Joins a toy lizard's head to its neck pivot, so that the head can nod and swing. Datum: centre of the nod pin; x forward, z up, mm.

- Nod pin: steel, 2.5 across and 12 long, lying crosswise. It is fixed in an upright swivel, 6.6 thick and 6.9 wide at the pin.
- Nod: 1.5° up to 12° down. Swing: 15° each way, where the body's notch stops anything 6 from the link's centreline.
- Head: two faces at z ±2.4 clamp the link. A 4.85 peg stands at x 21 and a 2.3 screw passes at x 14.
- Five thin leads run past on the left in a silicone sleeve, 3 across and 4 long, at x 19, 7 from the centreline, z 5.1. Hold the sleeve against pulling.
- Load: 360 N pull along x, when a child presses on the snout.
- 100,000 a year.

With 360 N to carry through a joint that must also turn easily, I take acetal: strong, springy and smooth on a steel pin. It is injection moulded and parted through the middle of the arm, with side pins for the eyes.

The arm is 4.8 mm thick, to fill the head's clamp, and 12 mm wide, so that its sides meet the notch at 15°. A fork with a 7.2 mm gap straddles the swivel with 0.15 mm on each side. That leaves two 2.4 mm cheeks. With 6.4 mm eyes round a 2.7 mm hole, the weakest section is 2 x 2.4 x 3.7 = 17.8 mm², so 20 MPa, about a third of what acetal bears.

The 9 mm nose round the peg is stressed about the same: 360 / (3.95 x 4.8) = 19 MPa. The peg meets the pull first; the screw keeps the link on it and shares the load once the peg gives a little.

A small fork on the left squeezes the 3 mm sleeve into a 2.5 mm slot.

The part in build123d (millimetres):

```python
"""Neck link. Is pegged and screwed into the head, and nods with its fork on the swivel's pin

The nod pin's centre lies at (-48, 0, 2.4) here; forward is -X, left is -Y and up is +Z.
"""

import math
from build123d import *

DRAFT = 0.7  # bosses and ribs
CLEAR_D = 2.6
NECK_X = -48
SWIVEL_D = 6.6
NOD_EYE_D = 6.4
NOD_PIN_D = 2.5
LINK_W, LINK_NOSE_W, LINK_Z, LINK_SCREW_X, LINK_PEG_X, LINK_PEG_D, FORK_GAP = 12, 9, (0, 4.8), -62, -69, 5, 7.2
NOD_Z = sum(LINK_Z) / 2
SLEEVE_D = 3
GRIP_W = 2.5
GRIP_L = 2.2
GRIP_WALL = 1.2
HEAD_GRIP = Vector(-67, -7, 7.5)


def post(x, y, root, tip, d, draft=DRAFT, on=Plane.XY):
    """A boss or a core pin along Z that is d across at its tip."""
    high, foot = abs(tip - root), Plane((x, y, root), x_dir=(0.6, 0.8, 0), z_dir=(0, 0, tip - root))
    if not draft:
        return on * Solid.make_cylinder(d / 2, high, foot)
    return on * Solid.make_cone(d / 2 + high * math.tan(math.radians(draft)), d / 2, high, foot)


def rib(xs, ys, root, tip, draft=DRAFT, on=Plane.XY):
    """A rib, block or pocket along Z that spans xs and ys at its tip."""
    high, (x0, x1), (y0, y1) = abs(tip - root), sorted(xs), sorted(ys)
    more, way = high * math.tan(math.radians(draft)), math.copysign(1, tip - root)
    foot = Plane((x0 - more, y1 + more if way > 0 else y0 - more, root), x_dir=(1, 0, 0), z_dir=(0, -way, 0))
    return on * Solid.make_wedge(x1 - x0 + 2 * more, high, y1 - y0 + 2 * more, more, more, x1 - x0 + more, y1 - y0 + more, foot)


def about(centre, size):
    return centre - size / 2, centre + size / 2


def grip(at, root):
    """The fork that squeezes a sleeve, and its slot."""
    top = at.Z + SLEEVE_D / 2 + 0.4
    return (rib(about(at.X, GRIP_L), about(at.Y, GRIP_W + 2 * GRIP_WALL), root, top),
            rib(about(at.X, 2 * GRIP_L), about(at.Y, GRIP_W), top + 1, at.Z - SLEEVE_D / 2))


def nod_hole(d, start=-LINK_W, end=LINK_W):
    return post(NECK_X, NOD_Z, start, end, d, 0, Plane.XZ)


fork, slot = grip(HEAD_GRIP, NOD_Z)
with BuildPart() as part:
    with BuildSketch(Plane.XY.offset(LINK_Z[0])):
        half = [(NECK_X, LINK_W / 2), (LINK_SCREW_X, LINK_W / 2), (LINK_PEG_X, LINK_NOSE_W / 2)]
        Polygon(*half, *((x, -y) for x, y in half[::-1]), align=None)
        with Locations((LINK_PEG_X, 0)):
            Circle(LINK_NOSE_W / 2)
    extrude(amount=LINK_Z[1] - LINK_Z[0])
    add([nod_hole(NOD_EYE_D, -LINK_W / 2, LINK_W / 2), fork - slot])
    add([rib(about(NECK_X, SWIVEL_D + 2), about(0, FORK_GAP), -5, 10, 0), nod_hole(NOD_PIN_D + 0.2)], mode=Mode.SUBTRACT)
    add([post(x, 0, -5, 10, d, 0) for x, d in ((LINK_SCREW_X, CLEAR_D), (LINK_PEG_X, LINK_PEG_D + 0.05))], mode=Mode.SUBTRACT)

result = part.part
```
